Design the motor shaft for a robot's wheel drive. The zero plane is the brake's mounting face; plus points to the reducer.

From the minus end: an encoder wheel with 12 mm bore sits from −63 to −50. The brake hub, bore 19 mm, lies from −21 to 0, its 6 × 6 × 16 mm key centred at −12. A 20 × 42 × 12 mm ball bearing runs from 3 to 15; its outer ring slides and is pressed toward plus by a spring. The rotor, a plain ring with 60 mm bore, occupies 28 to 68. A 25 × 47 × 12 mm bearing, fixed, is at 78 to 90. The reducer's input, bore 19 mm, begins at 97, with an equal key centred at 107.

Torque: 9.6 N m, peak 20; the brake adds shocks of 16. Speed: 3,000 rpm. Quantity: 80 yearly.

The rotor's 60 mm bore sits between two small bearings, so the shaft is thick in the middle and steps down both ways. The rotor slides on from the brake end against a 68 mm collar. Its seat is 0.05 mm under size for bonding.

A shoulder at each bearing takes the spring's preload: 26 mm behind the small ring, 31 mm behind the large one. Both inner rings turn with the shaft and get a light interference. The 19 mm ends are 0.02 mm under size, so brake and reducer slide on.

The ends decide the strength. At 20 N m a key presses with 2.1 kN on 10 × 2.5 mm, or 84 MPa. Torsion in the 15.5 mm core left beside a keyway is 27 MPa. C45 carries both without hardening.

The shaft is turned from solid bar, 182 mm long. Both keyways are milled in one set-up and face the same way.

CAD program (FreeCAD, mm):

```python
"""Drive shaft, on z, with plus toward the reducer. The brake's mounting face, the brief's zero plane, lies at z = -94."""

import FreeCAD as App
import Part
from FreeCAD import Vector

EDGE = 0.5  # lead-in of turned pieces
BOND = 0.05  # glue line on a diameter
ROTOR_FIT = 0.01
SLIDING_FIT = 0.02
HOUSING_FRONT = -2
DRIVE_ROTOR_BORE = 60
DRIVE_STACK = (-66, -26)
BRAKE_FACE = -94
SHIELD_FRONT = -79
BRAKE_L = 48.4
ENCODER_L = 18
ENCODER_BORE = 12
BRAKE_BACK = BRAKE_FACE - BRAKE_L
DRIVE_SHAFT_D, DRIVE_SHAFT_END, DRIVE_KEY, DRIVE_KEYS_AT = 19, 25, (6, 6, 16), (-106, 13)  # DIN 6885 key
BEARINGS = {"6004": (20, 42, 12), "6005": (25, 47, 12), "BS2-2207": (35, 72, 28), "61810": (50, 65, 7), "61836": (180, 225, 22)}
FRONT_BEARING_AT = -16


def spin(section):
    """Revolves a section of points in the xz plane about z."""
    face = Part.Face(Part.makePolygon(section + section[:1]))
    return face.revolve(Vector(0, 0, 0), Vector(0, 0, 1), 360)


def turn(start, outside, edge=EDGE):
    """A stepped round piece on z. Each step is (diameter, up to z); outer corners are chamfered."""
    levels = [start] + [z for _, z in outside]
    corners = [Vector(d / 2, 0, z) for k, (d, _) in enumerate(outside) for z in levels[k:k + 2]]
    corners += [Vector(0, 0, levels[-1]), Vector(0, 0, start)]

    section = []
    for before, here, after in zip(corners[-1:] + corners, corners, corners[1:] + corners[:1]):
        back, on = before - here, after - here
        if edge and here.x > 0 and on.cross(back).y < 0:
            size = min(edge, back.Length / 2.5, on.Length / 2.5)
            section += [here + back * (size / back.Length), here + on * (size / on.Length)]
        else:
            section.append(here)
    return spin(section)


def keyway(key, shaft_d, z):
    """The cutter for a closed keyway in a shaft on z, open toward +x."""
    width, height, length = key
    x, r = key_floor(key, shaft_d), width / 2
    low, high = z - length / 2, z + length / 2
    a, b = Vector(x, r, low + r), Vector(x, r, high - r)
    c, d = Vector(x, -r, high - r), Vector(x, -r, low + r)
    slot = Part.Wire([
        Part.LineSegment(a, b).toShape(),
        Part.Arc(b, Vector(x, 0, high), c).toShape(),
        Part.LineSegment(c, d).toShape(),
        Part.Arc(d, Vector(x, 0, low), a).toShape(),
    ])
    return Part.Face(slot).extrude(Vector(height, 0, 0))


def key_floor(key, shaft_d):
    return shaft_d / 2 - {6: 3.5, 14: 5.5}[key[0]]


rear, front = BEARINGS["6004"][0], BEARINGS["6005"][0]
shaft = turn(BRAKE_BACK - ENCODER_L + 3, [(ENCODER_BORE - SLIDING_FIT, BRAKE_BACK + 2), (DRIVE_SHAFT_D - 0.02, BRAKE_FACE), (rear + ROTOR_FIT, SHIELD_FRONT), (rear + 6, DRIVE_STACK[0]),
                                          (DRIVE_ROTOR_BORE - BOND, DRIVE_STACK[1]), (DRIVE_ROTOR_BORE + 8, DRIVE_STACK[1] + 5), (front + 6, FRONT_BEARING_AT),
                                          (front + ROTOR_FIT, HOUSING_FRONT), (DRIVE_SHAFT_D - 0.02, DRIVE_SHAFT_END)])
for z in DRIVE_KEYS_AT:
    shaft = shaft.cut(keyway(DRIVE_KEY, DRIVE_SHAFT_D, z))

result = shaft
Part.show(result)
```
